The post of our engine hoist has to come off the base, so it needs a bolted foot.

Datum: midway between the two rear bolts, x forward. The foot lies on two cross tubes, each 66.7 mm wide, centred at x = 0 and x = 186. Four M14 bolts go down through them, at y = ±54 on each tube. Two hollow members are welded on top: the post, 69.9 mm square and leaning back 17°, centred at x = 186, and an upright strut, 50.8 mm square, centred at x = -7.9. Both are closed at the top by welding and get coated together with the foot.

A tonne on the hook pulls up on each rear bolt with 15 kN and presses the front tube with 40 kN. The hoist is tested at 1.5 times the load. Make 3,000 a year.

One flat plate joins both members to both tubes, laser cut from 9.53 mm S355.

The thickness matters at the back. Each rear bolt pulls 28.6 mm outside the strut's wall, so the plate bends over that arm. If some 80 mm of its length shares the bending, 15 kN x 28.6 mm gives about 350 MPa. That is close to yield at one tonne, so it may yield locally at 1.5 times, and the load test must show how much. Stress goes with the inverse square of thickness, and 6.35 mm plate would see 2.25 times as much.

The outline is 271 x 152 mm with 8 mm corners. It runs 6 mm behind the strut and about 9 mm ahead of the post, which leaves a ledge for the fillet welds. At the sides there are 22 mm from bolt centre to edge.

The bolt holes are 14.5 mm. Two 10 mm holes, one under the post and one under the strut, vent and drain the hollows when the welded post is coated.

The model, in FreeCAD:

```python
"""Foot plate."""

import FreeCAD as App
import Part
from FreeCAD import Vector

SIDES = (-1, 1)
INCH = 25.4
THICK = 9.53
M14_HOLE = 14.5
VENT = 10
BASE = 2.625 * INCH
POST_X = 186
STRUT = 2 * INCH
STRUT_X = (STRUT - BASE) / 2
POST_BOLT_Y = 54

back, front, half = -BASE / 2 - 6, POST_X + 46, POST_BOLT_Y + 22

plate = Part.makeBox(front - back, 2 * half, THICK, Vector(back, -half, 0))
upright = [
    e for e in plate.Edges
    if abs(e.Vertexes[0].Z - e.Vertexes[1].Z) > THICK / 2
]
plate = plate.makeFillet(8, upright)

bolts = [(x, side * POST_BOLT_Y) for x in (0, POST_X) for side in SIDES]
vents = [(STRUT_X, 0), (POST_X, 0)]

holes = [
    Part.makeCylinder(d / 2, THICK, Vector(x, y, 0))
    for points, d in ((bolts, M14_HOLE), (vents, VENT))
    for x, y in points
]
result = plate.cut(holes)

Part.show(result)
```
